The servo's output shaft turns the horn, drives the position sensor and stops the travel. Heights count from the underside of the case.

- Ball bearings: bore 4, z 12.8 to 14.8; bore 2, z 5.6 to 7.9.
- Driven at 2.75:1 by a 12-tooth pinion, module 0.2, 25°, shift +0.3, 4.5 mm away toward -x, with teeth from z 10.45 to 12.65.
- Room round the gear: R3.55. Level with z 8.05 to 8.45 and 9.2 to 10.3, wheels on the pinion's side come within 1.39 mm of the axis.
- Horn: 19-tooth spline, 3.65 mm across, up to z 18.2; M2 screw, 3 mm deep.
- Sensor rotor: D-hole Ø1.48, flat 0.44 mm from the axis, toward +x at mid-travel, z 3.45 to 5.2, no play allowed.
- Two fixed posts, R3.1 to 3.52, up to z 10.2, have stop faces 90° either side of +x, the centre of travel; a ring below them reaches z 8.4. Stop at ±70°.
- Load: 0.314 N m, with 31 N sideways at the tip.

Spline, gear, journals, stop and key come as one moulding in 16MnCr5, so no joint adds play. The 33 gear teeth are case-hardened against 95 N at the mesh, while the M2 thread stays soft.

Journals are ground 0.008 mm under the bearing bores and slip in. Two ground shoulders, at z 7.9 and 12.75, leave 0.05 mm of end play. Below the gear the shaft narrows to 2.5 mm and clears the nearby wheels by 0.14 mm.

The stop lug hangs under the gear. It is 40° wide, so its flanks meet the posts at 70°, and its R3.4 overlaps them by 0.3 mm. It ends at z 8.55, 0.15 mm above the ring.

The key is 1.5 mm with a flat at 0.45, slightly tight in the rotor, and tapered at its tip. At the spline's 3.15 mm root, round a 2 mm hole, torsion gives about 61 MPa and bending 36.

CAD program (CadQuery, mm):

```python
"""Output shaft. Spline, journals, output gear, stop lug and sensor key in one piece, at their heights in the case. stock: left for grinding."""

import math
import cadquery as cq

UPPER_JOINT = 7.9
LEAD_IN = 0.3  # length of the lead-in on rooms, pilots, pin holes and journals
LEAD_ANGLE = 30
LEAD_WIDTH = LEAD_IN * math.tan(math.radians(LEAD_ANGLE))
MESHES = [(0.15, 13, 39), (0.15, 12, 40), (0.15, 13, 39), (0.15, 12, 40), (0.2, 12, 33)]  # module, pinion, wheel, from the motor on
PRESSURE_ANGLE = 25
SHIFT = 0.3  # plus on pinions, minus on wheels
BACKLASH = [0.03, 0.02, 0.02, 0.015, 0.025]  # of each mesh, all taken off the wheel's teeth; the last includes room for the output gear's nickel
FACES = [0.4, 0.4, 0.45, 1.1, 2.2]  # wheels 1 to 4 and the output gear
DECK_Z = 7.4  # sunk into the middle case, which leaves more height for the last two meshes
DECK_GAP = 0.1  # under wheel 1
WHEEL_GAP = 0.15
WHEEL_Z = [DECK_Z + DECK_GAP + WHEEL_GAP * k + sum(FACES[:k]) for k in range(5)]
CEILING_Z = WHEEL_Z[4] + FACES[4] + WHEEL_GAP  # also the underside of the upper bearing
UPPER_BEARING = (4, 7, 2)  # MR74
LOWER_BEARING = (2, 6, 2.3)  # 692: static rating 99 N, 53 N on it at stall
LOWER_BEARING_Z = UPPER_JOINT - LOWER_BEARING[2]
JOURNAL_PLAY = 0.008  # the journals slip into the inner rings
COLLAR_D = 4.6
SHAFT_END_PLAY = 0.05  # between its ground shoulders and the bearings
STUB_D = 2.5
KEY_D = 1.5  # drives the sensor
KEY_FLAT = 0.45  # from the axis
KEY_Z = 3.6
LUG_R = 3.4  # meets the posts at 70 degrees each way
LUG_ANGLE = 40
LUG_Z = 8.55
SPLINE_TEETH = 19
SPLINE_D = 3.65
SPLINE_ROOT_D = 3.15
SPLINE_TIP_ANGLE = 5
SPLINE_FOOT_ANGLE = 14.5
SPLINE_Z = CEILING_Z + UPPER_BEARING[2] + LEAD_IN
SPLINE_TOP = 18.2
SPLINE_EDGE = 0.2
HORN_THREAD = 2  # M2 horn screw
HORN_PITCH = 0.4
HORN_DEPTH = 3
HORN_DRILL_DEPTH = 4.2


def polar(radius, degrees):
    return radius * math.cos(math.radians(degrees)), radius * math.sin(math.radians(degrees))


def level(z):
    return cq.Workplane("XY", origin=(0, 0, z))


def teeth(module, count, shift, addendum=1, thinning=0, phase=0):
    """Outline of an involute spur gear with one tooth at the angle phase."""
    angle = math.radians(PRESSURE_ANGLE)
    pitch_r = module * count / 2
    base_r = pitch_r * math.cos(angle)
    tip_r = pitch_r + module * (addendum + shift)
    root_r = pitch_r - module * (1.25 - shift)
    foot_r = max(base_r, root_r + 0.2 * module)
    middle_r = (foot_r + tip_r) / 2

    def half(r):
        roll = math.acos(min(base_r / r, 1))
        at_pitch = (math.pi / 2 + 2 * shift * math.tan(angle) - thinning / module) / count
        return math.degrees(at_pitch + math.tan(angle) - angle - math.tan(roll) + roll)

    step = 360 / count
    outline = cq.Workplane("XY").moveTo(*polar(foot_r, phase - half(foot_r)))
    for k in range(count):
        mid = phase + step * k
        outline = (
            outline
            .threePointArc(polar(middle_r, mid - half(middle_r)), polar(tip_r, mid - half(tip_r)))
            .threePointArc(polar(tip_r, mid), polar(tip_r, mid + half(tip_r)))
            .threePointArc(polar(middle_r, mid + half(middle_r)), polar(foot_r, mid + half(foot_r)))
            .threePointArc(polar(root_r, mid + step / 2), polar(foot_r, mid + step - half(foot_r)))
        )
    return outline.close()


def wheel(mesh):
    """With a gap toward -x."""
    module, _, count = MESHES[mesh]
    return teeth(module, count, -SHIFT, thinning=BACKLASH[mesh], phase=180 + 180 / count)


def shaft_ends(stock=0):
    """The output shaft's two ground profiles (r, z): key, lower journal and its shoulder; collar and upper journal."""
    key_r, key_top = KEY_D / 2 + stock, LOWER_BEARING_Z - LEAD_IN - stock
    upper_r, lower_r = [(bearing[0] - JOURNAL_PLAY) / 2 + stock for bearing in (UPPER_BEARING, LOWER_BEARING)]
    stub_z, collar_z = LOWER_BEARING_Z + LOWER_BEARING[2] - stock, CEILING_Z - SHAFT_END_PLAY + stock
    return ([(key_r - LEAD_WIDTH, KEY_Z), (key_r, KEY_Z + LEAD_IN), (key_r, key_top), (lower_r - LEAD_WIDTH, key_top), (lower_r, key_top + LEAD_IN),
             (lower_r, stub_z), (STUB_D / 2, stub_z)],
            [(COLLAR_D / 2, collar_z), (upper_r, collar_z), (upper_r, SPLINE_Z - LEAD_IN), (upper_r - LEAD_WIDTH, SPLINE_Z)])


stock = 0
tapped = True

gear_z, flat_x, key_top = WHEEL_Z[4], KEY_FLAT + stock, LOWER_BEARING_Z - LEAD_IN - stock
lower, upper = shaft_ends(stock)
tooth = [(SPLINE_ROOT_D, -SPLINE_FOOT_ANGLE), (SPLINE_D, -SPLINE_TIP_ANGLE), (SPLINE_D, SPLINE_TIP_ANGLE), (SPLINE_ROOT_D, SPLINE_FOOT_ANGLE)]

spline_edge = (
    cq.Workplane("XZ")
    .polyline([(SPLINE_D / 2 - SPLINE_EDGE, SPLINE_TOP), (SPLINE_D / 2 + SPLINE_EDGE, SPLINE_TOP - 2 * SPLINE_EDGE), (SPLINE_D / 2 + SPLINE_EDGE, SPLINE_TOP)])
    .close()
    .revolve(360, (0, 0), (0, 1))
)
spline = (
    level(SPLINE_Z)
    .polyline([polar(d / 2, 360 * k / SPLINE_TEETH + a / 2) for k in range(SPLINE_TEETH) for d, a in tooth])
    .close()
    .extrude(SPLINE_TOP - SPLINE_Z)
    .cut(spline_edge)
)
body = (
    cq.Workplane("XZ")
    .polyline([(0, KEY_Z), *lower, (STUB_D / 2, gear_z), (COLLAR_D / 2, gear_z), *upper, (0, SPLINE_Z)])
    .close()
    .revolve(360, (0, 0), (0, 1))
)
gear = wheel(4).extrude(FACES[4]).translate((0, 0, gear_z))
lug = (
    level(gear_z)
    .moveTo(0, 0)
    .lineTo(*polar(LUG_R, -LUG_ANGLE / 2))
    .threePointArc((LUG_R, 0), polar(LUG_R, LUG_ANGLE / 2))
    .close()
    .extrude(LUG_Z - gear_z)
)
key_flat = (
    cq.Workplane("XZ")
    .polyline([(flat_x - LEAD_WIDTH, KEY_Z), (KEY_D, KEY_Z), (KEY_D, key_top), (flat_x, key_top), (flat_x, KEY_Z + LEAD_IN)])
    .close()
    .extrude(KEY_D, both=True)
)

shaft = spline.union(body).union(gear).union(lug).cut(key_flat)
if tapped:
    shaft = (
        shaft.faces(">Z")
        .workplane(origin=(0, 0, SPLINE_TOP))
        .cboreHole(HORN_THREAD - HORN_PITCH, HORN_THREAD, HORN_DEPTH, HORN_DRILL_DEPTH)
    )

result = shaft
```
